When a press brake clamp is released, this part must keep hooked in the punch's safety groove. It slides in a channel 6.5 mm wide and 150 mm long in the jaw. The datum is the plane of the jaw's gripping land, 6.2 mm before the channel's floor and 0.8 mm before its mouth. Released, the tang stands up to 1.0 mm from that plane, and at least 1 mm of hook must remain however hard the part is pushed in. With the jaw wide open the tang is 2.2 mm away, and the punch must then snap in and out vertically. Four springs, 5.6 mm across, push it outward with 35 N in all; they sit at a pitch of 46.5 mm, symmetric about the middle, with an M3 screw through each. The screws are tightened into the part on sleeves 6.5 mm long, and their heads stop it outward, on seats in the jaw 10.2 mm behind the datum. Punches also slide in from both ends. The shop needs 3,000 a year.

Reach comes first. The nose stands 3.0 mm before the land's plane, so 2.0 mm is hooked at a 1.0 mm gap. Three ribs on the back end 1 mm short of the channel's floor and limit the retreat to 1 mm, which leaves 1 mm hooked. The ribs lie between the springs, with gaps of 14 mm for them.

The nose has two slopes. Its outer 0.9 mm lies at 30° to the punch's vertical path, and the flanks behind it at 60°. With the jaw wide open only 0.8 mm is engaged, all on the easy slope, so the punch snaps past. Ramps at both ends, 2.4 mm deep over 4.2 mm, lead in a sliding punch.

Width is 6.4 mm, for 0.1 mm of play. Sliding tangs wear it, so it is milled from 42CrMo4, hardened to 48 HRC and ground.

The model, in OpenSCAD:

```openscad
// Retaining strip. Hooks into the punch's safety groove.
//
// With the jaw released it is at least 2.0 deep, and 1.0 when pressed right in: the punch slides along but cannot fall.
// Wide open it is 0.8 deep: the punch snaps in from below, and pulls out over the tip.
// The same strip serves in the holder's rear jaw, which opens no more than 1.0: there a reversed punch goes in and out at the ends.

$fn = 96;
eps = 0.01;

CHANNEL_DEPTH = 6.2;
STRIP_L = 149;
STRIP_W = 6.4;
STRIP_NOSE = 3;
STRIP_BACK = 3.7;
STRIP_R = 1;
// the nose: a blunt tip on two flanks; the lead-in at its ends
TIP_H = 0.9;
FLANK_H = 2.6;
LEAD_H = 2.4;
RAMP_ANGLE = 30;
STRIP_TRAVEL = 1;
// ribs between the springs guide it and end its travel
RIB_X = CHANNEL_DEPTH - STRIP_TRAVEL;
RIB_GAP = 14;
STRIP_SCREW = 3;
STRIP_PITCH = 46.5;
STRIP_ZS = [for (k = [-1.5, -0.5, 0.5, 1.5]) k * STRIP_PITCH];

RAMP = tan(RAMP_ANGLE);
// half widths of the tip
TIP_FOOT = STRIP_W / 2 - FLANK_H * RAMP;
TIP_TOP = TIP_FOOT - TIP_H / RAMP;

side = STRIP_W / 2;
end = STRIP_L / 2;
half = [
    [TIP_H + FLANK_H - STRIP_NOSE, side],
    [TIP_H - STRIP_NOSE, TIP_FOOT],
    [-STRIP_NOSE, TIP_TOP],
];

// An outline that is symmetric about its first axis.
function both_ends(half) =
    concat(half, [for (i = [len(half) - 1 : -1 : 0]) [half[i][0], -half[i][1]]]);

module outline() {
    hull() {
        polygon(both_ends(half));
        for (y = [-1, 1])
            translate([STRIP_BACK - STRIP_R, y * (side - STRIP_R)])
                circle(r = STRIP_R);
    }
}

module lead_in() {
    rotate([90, 0, 0])
        linear_extrude(height = STRIP_W + 2 * eps, center = true)
            polygon([
                [LEAD_H - STRIP_NOSE + eps * RAMP, end + eps],
                [-STRIP_NOSE - eps, end + eps],
                [-STRIP_NOSE - eps, end - (LEAD_H + eps) / RAMP],
            ]);
}

module strip() {
    difference() {
        union() {
            linear_extrude(height = STRIP_L, center = true)
                outline();

            // the back edges are round at the ends only
            translate([STRIP_BACK - STRIP_R, 0, 0])
                cube([2 * STRIP_R, STRIP_W, 2 * STRIP_ZS[3]], center = true);

            // ribs
            for (i = [0 : len(STRIP_ZS) - 2])
                translate([STRIP_BACK, 0, STRIP_ZS[i] + STRIP_PITCH / 2])
                    cube([2 * (RIB_X - STRIP_BACK), STRIP_W, STRIP_PITCH - RIB_GAP], center = true);
        }

        lead_in();
        mirror([0, 0, 1]) lead_in();

        // screw holes
        for (z = STRIP_ZS)
            translate([-STRIP_NOSE - eps, 0, z])
                rotate([0, 90, 0])
                    cylinder(h = STRIP_NOSE + STRIP_BACK + 2 * eps, d = STRIP_SCREW);
    }
}

strip();
```
